This end shield closes the front of a small DC motor, centres its shaft and bolts it to a gearbox that stands on top. With the end of the motor's tube as zero and heights upward, it fits the tube (73 mm bore, 78 mm outside), holds a 35 x 11 mm ball bearing whose upper face lies at 20 mm and is pushed up with 45 N, and meets the gearbox at 20 mm on a 90 mm square face with an 83 mm recess 2.5 mm deep and four M6 bolts on a 104 mm circle. Two M5 tie screws come up 30.5 mm either side of the axis and end at 6 mm, the winding turns inside a radius of 24.3 mm up to 6.5 mm, and the motor, about 3 kg, hangs from the gearbox by this part; 10,000 are needed a year.

Ten thousand a year with bosses, ribs and a square flange suits pressure die casting in A380; the fits are then turned.

- **Centring:** a 72.9 mm spigot, 3 mm long, enters the tube, and an 82.96 mm one, 2 mm high, enters the gearbox.
- **Bearing:** it slides in from below against a 2 mm lip with a 24 mm hole, which takes the 45 N and lets the shaft through.
- **Flange:** 6 mm thick, with 6.6 mm holes.
- **Weight:** the metal between bearing boss and rim is a 3.5 mm web with four 3 mm ribs under it.
- **Winding:** the bearing boss ends at 8.5 mm, 2 mm above the end turns.
- **Tie screws:** two bosses run down to the spigot's end and are tapped M5, 11 mm deep, so each screw has 9 mm of thread. Their sides have 2° of draft.

CAD program (build123d, mm):

```python
"""Front shield."""

import math
from build123d import *

SIDES = (-1, 1)
FLIP = Rot(180, 0, 0)
STOCK = 0.5  # on cast faces that are machined
DRAFT, POCKET_DRAFT = 1.5, 3
LEAD_IN = 0.5
SLIP = 0.04  # off the diameter of a spigot
CLEAR = {5: 5.5, 6: 6.6}  # clearance holes
DRILL_POINT = math.tan(math.radians(20))  # of a 140 degree drill, per radius
TAP_RUN_OUT = 1.6  # pitches that are drilled under a blind thread
PITCH = {4: 0.7, 5: 0.8, 6: 1, 10: 1, 14: 1}
FRONT_BEARING = (15, 35, 11)
BARREL_D = 78
REAR_H, TUBE_L, FRONT_H = 32, 78, 20
FRONT_Z = REAR_H + TUBE_L
MOTOR_FACE = FRONT_Z + FRONT_H
REGISTER_D, REGISTER_L, REGISTER_PLAY, SHIELD_INSIDE_R = 73, 3, 0.1, 34.5  # the shields' spigots in the tube
SQUARE, SQUARE_R, MOTOR_PLATE_T = 90, 7, 6  # 90 frame motor face: four M6 on a 104 circle, spigot 83
BOLT_CIRCLE, PILOT_D, PILOT_H = 104, 83, 2
SHIELD_WALL, LIP_T, LIP_D = 3, 2.5, 24
TIE_R = 30.5
TIE_TAP = 11
TIE_BOSS_R = 5.2
TIE_BOSS_AT = 31
FRONT_BEARING_Z = MOTOR_FACE - FRONT_BEARING[2]


def polar(radius, angle):
    return radius * math.cos(math.radians(angle)), radius * math.sin(math.radians(angle))


BOLTS = [polar(BOLT_CIRCLE / 2, 45 + 90 * k) for k in range(4)]
TIES = [(0, s * TIE_R) for s in SIDES]


def half_section(points):
    """An outline of radii and heights, to revolve about z."""
    with BuildSketch(Plane.XZ) as section:
        Polygon(*points, align=None)
    return section.sketch


def turned(points):
    with BuildPart() as body:
        revolve(half_section(points), axis=Axis.Z)
    return body.part


def inside(contour):
    """The room that a boring tool clears along this contour."""
    return turned([(0, contour[0][1]), *contour, (0, contour[-1][1])])


def outside(contour, way):
    """The room that a turning tool clears along this contour, which starts at the end that points along way."""
    (r, z), clear = contour[0], contour[0][1] + 2 * way
    return turned([(r, clear), *contour, (SQUARE, contour[-1][1]), (SQUARE, clear)])


def drafted(sketch, axis, start, end, angle=DRAFT, nose=0, ends=0):
    """The sketch drawn along an axis from start to end, narrowing by the draft, with its far edges rounded; a fin also has its two ends rounded.
    The sketch's own x and y are the two other axes, in the order x, y, z."""
    with BuildPart() as body:
        extrude(sketch, abs(end - start), dir=(0, 0, 1))
        draft(body.faces().sort_by(Axis.Z)[1:-1], Plane.XY, angle)
        if ends:
            fillet(body.edges().group_by(Axis.Z)[-1].sort_by(SortBy.LENGTH)[:2], ends)
            fillet([edge for side in body.faces().sort_by(SortBy.AREA)[-2:] for edge in side.edges().sort_by(Axis.Z)[1:]], nose)
        elif nose:
            fillet(body.edges().group_by(Axis.Z)[-1], nose)
    plane, way = {"x": (Plane.YZ, 1), "y": (Plane.XZ, -1), "z": (Plane.XY, 1)}[axis]
    return plane.offset(way * start) * (body.part if way * (end - start) > 0 else body.part.mirror(Plane.XY))


def patch(u0, u1, v0, v1, corner=0):
    with BuildSketch() as sketch:
        with Locations(((u0 + u1) / 2, (v0 + v1) / 2)):
            Rectangle(abs(u1 - u0), abs(v1 - v0))
        if corner:
            fillet(sketch.vertices(), corner)
    return sketch.sketch


def disc(radius, at=(0, 0)):
    with BuildSketch() as sketch:
        with Locations(at):
            Circle(radius)
    return sketch.sketch


def blind_hole(thread, depth):
    """A tapped hole from z = 0 down, with the tap drill's run-out and point under it."""
    core, floor = (thread - PITCH[thread]) / 2, -depth - TAP_RUN_OUT * PITCH[thread]
    return turned([(0, 0), (thread / 2, 0), (thread / 2, -depth), (core, -depth), (core, floor), (0, floor - core * DRILL_POINT)])


def core_pin(thread, at, axis, start, end):
    """The cast lead of a hole, a little under its tap drill."""
    return drafted(disc((thread - PITCH[thread]) / 2 - 0.2, at), axis, start, end, 2)


def motor_square():
    with BuildSketch() as square:
        RectangleRounded(SQUARE, SQUARE, SQUARE_R)
    return square.sketch


SPIGOT_R = (REGISTER_D - REGISTER_PLAY) / 2


def front_shield_casting():
    """Heights are taken from the tube's end."""
    barrel, seat, ceiling, bearing_z = BARREL_D / 2, FRONT_BEARING[1] / 2, FRONT_H - SHIELD_WALL - STOCK, FRONT_BEARING_Z - FRONT_Z
    with BuildPart() as shield:
        add(drafted(motor_square(), "z", FRONT_H + STOCK, FRONT_H - MOTOR_PLATE_T, nose=0.8))
        revolve(half_section([(0, -REGISTER_L), (SPIGOT_R + 0.4, -REGISTER_L), (SPIGOT_R + 0.5, -STOCK), (barrel, -STOCK), (barrel + 0.3, FRONT_H - MOTOR_PLATE_T - 1), (barrel + 1.3, FRONT_H - MOTOR_PLATE_T),
                              (PILOT_D / 2 + STOCK, FRONT_H), (PILOT_D / 2 + 0.4, FRONT_H + PILOT_H + STOCK), (0, FRONT_H + PILOT_H + STOCK)]), axis=Axis.Z)
        # the web between spigot and bearing boss, and the hollow under it
        revolve(half_section([(seat + 3.5, FRONT_H + LIP_T), (seat + 4, FRONT_H), (PILOT_D / 2 - 4, FRONT_H), (PILOT_D / 2 - 3.5, FRONT_H + LIP_T)]), axis=Axis.Z, mode=Mode.SUBTRACT)
        add(inside([(SHIELD_INSIDE_R, -REGISTER_L), (SHIELD_INSIDE_R - 0.5, ceiling - 1.5), (SHIELD_INSIDE_R - 2, ceiling)]), mode=Mode.SUBTRACT)
        add(drafted(disc(seat + 3.8), "z", ceiling, bearing_z - STOCK, 2))
        for k in range(4):
            add(drafted(patch(seat + 1, SHIELD_INSIDE_R + 1, -1.5, 1.5), "z", ceiling + 1, ceiling - 6, POCKET_DRAFT).rotate(Axis.Z, 45 + 90 * k))
        add([drafted(disc(TIE_BOSS_R, (0, s * TIE_BOSS_AT)), "z", ceiling + 1, -REGISTER_L, 2) for s in SIDES])
        add([core_pin(5, at, "z", -REGISTER_L, TIE_TAP - REGISTER_L) for at in TIES], mode=Mode.SUBTRACT)
        add(inside([(seat - 0.4, bearing_z - STOCK), (seat - 0.8, FRONT_H - STOCK)]), mode=Mode.SUBTRACT)
    return shield.part


FRONT_FACE = [(LIP_D / 2 - 1, FRONT_H + PILOT_H), ((PILOT_D - SLIP) / 2 - LEAD_IN, FRONT_H + PILOT_H), ((PILOT_D - SLIP) / 2, FRONT_H + PILOT_H - LEAD_IN), ((PILOT_D - SLIP) / 2, FRONT_H), (BOLT_CIRCLE / 2 + 10, FRONT_H)]
FRONT_SPIGOT = [(SPIGOT_R - LEAD_IN, -REGISTER_L), (SPIGOT_R, LEAD_IN - REGISTER_L), (SPIGOT_R, 0), (BARREL_D / 2 + 1, 0)]
FRONT_BORE = [(FRONT_BEARING[1] / 2 + 2 * LEAD_IN, FRONT_BEARING_Z - FRONT_Z - STOCK), (FRONT_BEARING[1] / 2, FRONT_BEARING_Z - FRONT_Z + LEAD_IN), (FRONT_BEARING[1] / 2, FRONT_H), (LIP_D / 2, FRONT_H), (LIP_D / 2, FRONT_H + LIP_T)]

with BuildPart() as shield:
    add(front_shield_casting())
    add([outside(FRONT_FACE, 1), outside(FRONT_SPIGOT, -1), inside(FRONT_BORE)], mode=Mode.SUBTRACT)
    with Locations(*BOLTS):
        Hole(CLEAR[6] / 2)
    add([Pos(*at, -REGISTER_L) * FLIP * blind_hole(5, TIE_TAP) for at in TIES], mode=Mode.SUBTRACT)

result = shield.part
```
